Ten robot arms a year need a bracket on the steel upper arm to carry the buffer that stops the elbow at the top of its travel. Heights are from the elbow axis, depths from the arm's centreline, and widths from the tube's far side. The tube's rear face lies 70 mm behind the centreline and is flat from 10 to 70 mm inside its far side. The buffer, 30 mm across with an M8 stud 10 mm long, must stand 100 mm behind the centreline, 69 mm below the axis and 50 mm outside the tube's far side, on a seat tilted 13° rearward. It is pressed square to that seat with 7.1 kN. Round bodies of 88 mm radius sit about the elbow axis and must stay clear.

The buffer stands beside the tube, not behind it, so the part is a cranked arm that reaches sideways. It is welded to the tube's flat over 46 mm, ending just where the corner radius begins, and leans out to 116 mm behind the centreline to support the buffer.

Bending is worst where the arm leaves the tube. The section there is about 27 × 40 mm and the load is 66 mm away: 6.9 kN × 66 mm / 7,170 mm³ = 64 MPa. The seat's tilt also pushes the arm forward, which adds 1.6 kN × 68 mm / 4,800 mm³ = 23 MPa at the top rear edge. The load stands 24 mm to one side of the section's middle and twists it with 6.9 kN × 24 mm = 166 N m, or 25 MPa in shear. Even if all met at one spot, they would come to √(87² + 3 × 25²) = 97 MPa, comfortable for S235, which also welds to the tube without trouble.

The body is 41 mm high, cut off on top by the 13° seat so that the buffer is met squarely. The buffer overhangs the outer end by 5 mm. The M8 thread is 13 mm deep, so the stud cannot bottom.

It is milled from a block: the outline from below, then the slanted seat and its thread in one clamping, with the block tilted 13°.

The model, in FreeCAD:

```python
"""Rear lug. Welded to the tube's rear face; it carries the upper buffer of J3, the elbow.

x runs rearward from the arm's centreline; y runs outward, with the tube's far side at -120; z runs up the arm from the shoulder axis, with the elbow axis at 600.
"""

import FreeCAD as App
import Part
from FreeCAD import Vector

UPPER_ARM = 600
RANGES = {"J1": (-170, 170), "J2": (-145, 85), "J3": (-80, 100), "J4": (-170, 170), "J5": (-120, 120), "J6": (-220, 220)}  # from upright, level and straight
PITCH = {2.5: 0.45, 3: 0.5, 4: 0.7, 5: 0.8, 6: 1, 8: 1.25, 10: 1.5, 12: 1.75, 16: 1.5, 20: 1.5}
TAP_DRILL = {2.5: 2.05, 3: 2.5, 4: 3.3, 5: 4.2, 6: 5, 8: 6.8, 10: 8.5, 12: 10.2, 16: 14.5, 20: 18.5}
REAR_BUFFER = {"d": 30, "h": 15, "stud": (8, 10), "top": 7}  # J3, up
STRIKE_CAP_T = 8  # on each of the two a cap spreads the elbow plate's edge over the whole buffer
J3_STOPS = (RANGES["J3"][0] - 2, RANGES["J3"][1] + 3)
REAR_LUG = {"plan": [(70, -176), (116, -112), (116, -60), (84, -60), (70, -130)], "z": (494, 535), "buffer": (-70, 113)}
BLOCK_X = (-95, 22)


def elbow_seat():
    """Where the buffer stands, on the upper arm, that the elbow plate's rear edge meets."""
    elbow = App.Placement(Vector(0, 0, UPPER_ARM), App.Rotation(Vector(0, 1, 0), J3_STOPS[1]))
    spot = Vector(BLOCK_X[1] + STRIKE_CAP_T + REAR_BUFFER["h"], *REAR_LUG["buffer"])
    return elbow * App.Placement(spot, App.Rotation(Vector(0, 1, 0), -90))


def drill(shape, place, d, depth):
    down = place.Rotation.multVec(Vector(0, 0, -1))
    return shape.cut(Part.makeCylinder(d / 2, depth, place.Base, down))


def tap(shape, place, size, depth):
    shape = drill(shape, place, size, depth)
    return drill(shape, place, TAP_DRILL[size], depth + 2 * PITCH[size])


seat, (bottom, top) = elbow_seat(), REAR_LUG["z"]
corners = [Vector(x, y, bottom) for x, y in REAR_LUG["plan"]]
lug = Part.Face(Part.makePolygon(corners + corners[:1])).extrude(Vector(0, 0, top - bottom))

# everything above the buffer's seat goes
above = Part.makeBox(400, 400, 100, Vector(-200, -200, 0))
lug = lug.cut(above.transformed(seat.toMatrix()))
lug = tap(lug, seat, REAR_BUFFER["stud"][0], REAR_BUFFER["stud"][1] + 3)

result = lug
Part.show(result)
```
